- Carries torque from a sealed gearmotor out into the water, to a pinion or a belt pulley.
- Datum: outer face of the housing's nose, z = 0, outward positive.
- Hub: 12 mm bore with a 4 mm key, 14 mm long, between z = 6 and 20. Hubs lie between z = 1 and 22.
- Two lip seals for a 15 mm shaft, from z = -0.5 to -10.5.
- Two 6802 ball bearings, 15 mm bore, from z = -16.5 to -21.5 and from -32.8 to -37.8. Their outer rings are held from outside the pair, so this part must keep the inner rings apart.
- Gearmotor shaft: 10 mm with a 3 mm key, ending at z = -22. No side load or thrust may reach it.
- 2 N m, peak 4; up to 300 rpm; 285 N sideways at z = 16 at peak.
- Water at 1.5 bar outside.
- 48 a year.

Seal lips with grit at their edge would groove a soft shaft. Stainless 420 can be hardened, so the seal land is brought to 50 HRC by induction and ground to 14.97 mm. The shaft is turned with stock on its seats, and these are ground in one chucking, set true to the socket, so that they run true to each other and to it.

A 17 mm collar, 11.3 mm long, sits between the bearings and locates the shaft both ways. The side load peaks at the front bearing: 285 x 35 = 10,000 N mm. Even where the socket hollows the 15 mm section to 266 mm³, that is 38 MPa at most.

Inside, a socket bored to 10 H7, 16.5 mm deep, takes the motor's shaft with a sliding fit and a slot for its key. It is meant to pass torque only, but the single key pushes on one side, with 4,000 / 5.6 = 710 N at peak. In a 10.1 mm socket the motor's shaft would stand 0.06 mm clear of the wall and take this as side load. At 10 H7 it stands less than 0.02 mm clear, so the wall bears on it beside the key and pushes back with the same 710 N. So close a wall would swing the motor's shaft if it ran out, which is why the seats are ground true to it. Outside, the shaft steps down to 11.98 mm with a 4 mm keyway. A cone from 13.6 mm opens the seal lips, which slide clear over the keyway.

The model, in CadQuery:

```python
"""Output shaft. Its land is hardened to 50 HRC for the seals, whose lips pass clear over the keyway. Its collar lies between its two bearings, which take the pull of gear or belt
and hold it both ways; the gearmotor's keyed shaft slides in its socket, whose close wall balances the key. stock is what a turned blank keeps on the radius of its seats for the grinder; at 0 this is the finished shaft."""

import cadquery as cq

LEAD_IN = 0.5
END_PLAY = 0.2
PINION_FROM = 1
NOSE_T = 17
PLUG_L = 23
NOSE_L = NOSE_T + PLUG_L
SEAL = (15, 24, 5)
SHAFT_BEARING = (15, 24, 5, 17.9)  # 6802: bore, outside, width, inner ring
SEAL_SEAT = 2 * SEAL[2] + LEAD_IN
NOSE_LIP_L = 6
PILOT_L = 2
NOSE_SEAT, SOCKET_SEAT = SEAL_SEAT + NOSE_LIP_L, NOSE_L - PILOT_L - END_PLAY
MOTOR_KEY_W = 3
MOTOR_KEY_FLOOR = 3.2
SHAFT_D, SHAFT_END, SHAFT_COLLAR_D, SHAFT_GRIP, SHAFT_PLAY = 12, 22, 17, 0.01, 0.02
LAND_PLAY, CONE_D, CONE_L = 0.03, 13.6, 2  # the lead-in that opens a seal's lip
SOCKET_D, SOCKET_END, SOCKET_L, SOCKET_SLOT_L = 10, -37.5, 16.5, 14  # bored to H7, so that no side load from the key reaches the gearmotor
KEY_W = 4
KEY_L = 14
KEY_Z = 13
KEY_FLOOR = 3.5
HUB_CHAMFER = 0.8


def key_seat(z, floor=KEY_FLOOR, width=KEY_W, length=KEY_L):
    return cq.Workplane("YZ", origin=(floor, 0, z)).slot2D(length, width, 90).extrude(SHAFT_D)


SHAFT_SEATS = [(SHAFT_D - SHAFT_PLAY, PINION_FROM, SHAFT_END), (SEAL[0] - LAND_PLAY, -NOSE_SEAT, PINION_FROM - CONE_L),
               (SHAFT_BEARING[0] + SHAFT_GRIP, -NOSE_SEAT - SHAFT_BEARING[2], -NOSE_SEAT), (SHAFT_BEARING[0] + SHAFT_GRIP, SOCKET_END, SHAFT_BEARING[2] - SOCKET_SEAT)]


def socket_slot():
    return key_seat(SOCKET_END, MOTOR_KEY_FLOOR, MOTOR_KEY_W + 0.05, 2 * SOCKET_SLOT_L)


stock = 0

(hub, step, _), (land, _, cone), (front, nose, _), (rear, _, shoulder) = [(d / 2 + stock, low, high) for d, low, high in SHAFT_SEATS]
collar = SHAFT_COLLAR_D / 2
shaft = (
    cq.Workplane("XZ")
    .polyline([
        (0, SHAFT_END), (hub - HUB_CHAMFER, SHAFT_END), (hub, SHAFT_END - HUB_CHAMFER), (hub, step),
        (CONE_D / 2, step), (land, cone), (land, LEAD_IN - NOSE_SEAT), (front, -NOSE_SEAT), (front, nose),
        (collar, nose), (collar, shoulder), (rear, shoulder),
        (rear, SOCKET_END + LEAD_IN), (rear - LEAD_IN, SOCKET_END), (0, SOCKET_END),
    ])
    .close()
    .revolve(360, (0, 0), (0, 1))
    .faces("<Z").workplane().hole(SOCKET_D, SOCKET_L)
    .cut(key_seat(KEY_Z))
    .cut(socket_slot())
)

result = shaft
```
